Cooling air for a multicopter's battery comes up through a window in the deck and has to be drawn off by a 40 x 40 x 15 mm fan that blows forward. With x toward the tail and z from the deck's top, the window spans x 53 to 64 and y ±23. The fan's rear face stands at x 51 and its centre at z 27; its holes lie on a 32 mm square and its opening is 37.6 mm. The fan should take air from the window alone, about 5.5 m³/h. The deck has holes for 2.2 mm tapping screws from below at x 58.5, y ±30.5. Overhead, the canopy's inside is 49.6 mm up at x 65.5 and falls by 2.2 mm for each millimetre further back; in its screw slots the canopy can shift by 0.6 mm either way along x. 120 a year are needed.

To keep the fan from taking air out of the electronics bay, the bracket is a closed hood: open below over the window, and open in front at the fan. Its inside is 11 x 46 mm, the window's own size, so only the two bosses for the fan's screws narrow the way. At 5.5 m³/h the air moves there at about 3 m/s.

The front wall is 2 mm and the rest 1.5 mm, but for 1.4 mm under the bevel at the top's rear edge and 0.9 mm at the top's two rounded corners, whose inside is sharp; they carry no load. The top lies at z 48.5, just under the canopy, and its side corners are rounded. A sharp rear edge would stand only 0.5 mm ahead of the canopy's slope, less than the canopy can shift, so the two could touch. A 1 mm bevel on that edge widens the gap to 1 mm.

The fan weighs little, so two 2.9 mm tapping screws at opposite corners hold it; they bite into bosses 7 mm long inside the hood. Two feet, 7 mm high, take the screws from the deck.

A thin box with inner bosses is simple to print in PA12 powder, and 120 a year would not pay for a mould.

The model, in build123d:

```python
"""Fan bracket. A hood over the deck's air window, with the fan on its front. Here the deck's top lies at z = 44."""

from collections import namedtuple
from build123d import *

PITCH = {2: 0.4, 2.5: 0.45, 3: 0.5, 4: 0.7}  # metric coarse threads
PILOT = {2.2: 1.7, 2.9: 2.3}  # for tapping screws in nylon
LEAD_IN = 0.4
SHEET = 2
DECK_Z = 42
AIR_X = (53, 64)
AIR_Y = 23
FAN_S = 40
FAN_P = 32
FAN_BORE = 37.6
HOOD_FRONT, HOOD_WALL, HOOD_CORNER, HOOD_BOSS, HOOD_FOOT = 2, 1.5, 3, (6.5, 7), 30.5  # the fan's bracket is a hood: the fan draws through the pack alone
FAN_Z = 71
HOOD_BEVEL = 1  # on the top's rear edge, so that the canopy can shift in its screw slots without touching it
DECK_TOP = DECK_Z + SHEET
X = Vector(1, 0, 0)
Z = Vector(0, 0, 1)
ON_FLOOR = (Align.CENTER, Align.CENTER, Align.MIN)
Bore = namedtuple("Bore", "at along d depth thread reamed", defaults=(0, False))  # thread: its length, at the major diameter


def drill(bores):
    """Cuts holes into the part that is being built. Past its thread, a tapped hole has the core size; a reamed one has a lead-in."""
    for b in bores:
        with Locations(Plane(b.at, z_dir=b.along)):
            Cylinder(b.d / 2, b.thread or b.depth, align=ON_FLOOR, mode=Mode.SUBTRACT)
            if 0 < b.thread < b.depth:
                Cylinder((b.d - PITCH[b.d]) / 2, b.depth, align=ON_FLOOR, mode=Mode.SUBTRACT)
            if b.reamed:
                Cone(b.d / 2 + LEAD_IN, b.d / 2, LEAD_IN, align=ON_FLOOR, mode=Mode.SUBTRACT)


def block(xs, ys, zs, mode=Mode.ADD):
    with Locations(tuple(sum(v) / 2 for v in (xs, ys, zs))):
        Box(*(abs(v[1] - v[0]) for v in (xs, ys, zs)), mode=mode)


def corners(a, b):
    return [(i * a, j * b) for i in (-1, 1) for j in (-1, 1)]


FAN_FEET = [(sum(AIR_X) / 2, y) for y in (-HOOD_FOOT, HOOD_FOOT)]
FAN_SCREWS = corners(FAN_P / 2, FAN_P / 2)[::3]

(near, far), (boss, boss_high), top = AIR_X, HOOD_BOSS, FAN_Z + FAN_S / 2 + HOOD_WALL
front, back = near - HOOD_FRONT, far + HOOD_WALL
with BuildPart() as part:
    block((front, back), (-AIR_Y - HOOD_WALL, AIR_Y + HOOD_WALL), (DECK_TOP, top))
    fillet(part.edges().filter_by(Axis.X).group_by(Axis.Z)[-1], HOOD_CORNER)
    split(bisect_by=Plane((back, 0, top - HOOD_BEVEL), z_dir=X + Z), keep=Keep.BOTTOM)  # the bevel under the canopy's slope
    with BuildSketch(Plane.XY.offset(DECK_TOP)), Locations((sum(AIR_X) / 2, 0)):
        SlotCenterToCenter(2 * HOOD_FOOT, boss, rotation=90)
    extrude(amount=boss_high)
    block(AIR_X, (-AIR_Y, AIR_Y), (DECK_TOP, top - HOOD_WALL), Mode.SUBTRACT)
    with BuildSketch(Plane.YZ.offset(near)), Locations(*[(y, FAN_Z + z) for y, z in FAN_SCREWS]):
        Circle(boss / 2)
    extrude(amount=boss_high)
    drill([Bore((front, 0, FAN_Z), X, FAN_BORE, HOOD_FRONT), *[Bore((front, y, FAN_Z + z), X, PILOT[2.9], HOOD_FRONT + boss_high) for y, z in FAN_SCREWS],
           *[Bore((*p, DECK_TOP), Z, PILOT[2.2], boss_high) for p in FAN_FEET]])

result = part.part
```
